At the end of a vacuum lifter's handle sits a small airtight housing for the control valve; the operator steers the load by it.

From its handle end, along the axis:
- 0 mm: a plate that joins the 45 mm handle tube. Air flows from the valve into this tube.
- 35 mm, top: valve seat with a 33.8 mm spigot.
- 96 mm, right side: a 6 mm bleed hole, under a 46 mm rotary shutter centred at 110.
- 134 mm, top: vacuum capsule, 44 mm body reaching 36 mm down with its hose barb, flange 60 x 48, two M4 screws at 25 along and 16 across, diagonally.
- 182 mm: a 25 mm handlebar right through, level, on the axis.
- Inside: up to 45 kPa of vacuum.
- Room: 80 x 80 x 240 mm. 150 a year.

All that this housing needs is flat faces, an air path and closed ends. Square hollow section brings the first two. I saw it from 60 x 60 x 3 in S235, which also welds easily to the end plates and the handlebar.

The 60 size follows from the faces. With 6 mm corners it has 48 mm of flat, just the width of the capsule's flange, and the 46 mm shutter also lies flat. Below the capsule 21 mm stays open to the lower wall.

Length is 210 mm, so the handlebar's hole ends some 15 mm short of the end and leaves wall to weld on. The openings for seat and capsule, 34 and 44.5 mm, are milled in the top, each with a little play. The handlebar goes through both walls in 25.2 mm holes, so a sideways push on it is shared by two welds.

The part in CadQuery (millimetres):

```python
"""Valve box. Along z, like the handle; its top is the -x wall."""

import cadquery as cq

VALVE = 60
VALVE_WALL = 3
VALVE_X = 890
VALVE_L = 210
SEAT_X = 925
CAPSULE_X = 1024
BAR_X = 1072
SHUTTER_X = 1000
SEAT_FIT = 34
CAPSULE_D = 44
CAPSULE_SCREW = (25, 16)
BAR_D = 25
BLEED_D = 6
BLEED_R = 14
CAPSULE_SCREWS = [(k * CAPSULE_SCREW[0], k * CAPSULE_SCREW[1]) for k in (-1, 1)]


def hollow_section(w, h, wall, length):
    """Cold-formed, with corners of twice the wall."""
    outer = cq.Workplane("XY").rect(w, h).extrude(length).edges("|Z").fillet(2 * wall)
    inner = (
        cq.Workplane("XY")
        .rect(w - 2 * wall, h - 2 * wall)
        .extrude(length)
        .edges("|Z")
        .fillet(wall)
    )
    return outer.cut(inner)


half = VALVE / 2
top = cq.Workplane("YZ", origin=(-half, 0, 0))
side = cq.Workplane("XZ")

result = (
    hollow_section(VALVE, VALVE, VALVE_WALL, VALVE_L)
    .cut(top.center(0, SEAT_X - VALVE_X).circle(SEAT_FIT / 2).extrude(half))
    .cut(top.center(0, CAPSULE_X - VALVE_X).circle(CAPSULE_D / 2 + 0.25).extrude(half))
    .cut(
        top.pushPoints([(y, CAPSULE_X + x - VALVE_X) for x, y in CAPSULE_SCREWS])
        .circle(2)
        .extrude(half)
    )
    .cut(side.center(0, SHUTTER_X - BLEED_R - VALVE_X).circle(BLEED_D / 2).extrude(half))
    .cut(side.center(0, BAR_X - VALVE_X).circle(BAR_D / 2 + 0.1).extrude(VALVE, both=True))
)
```
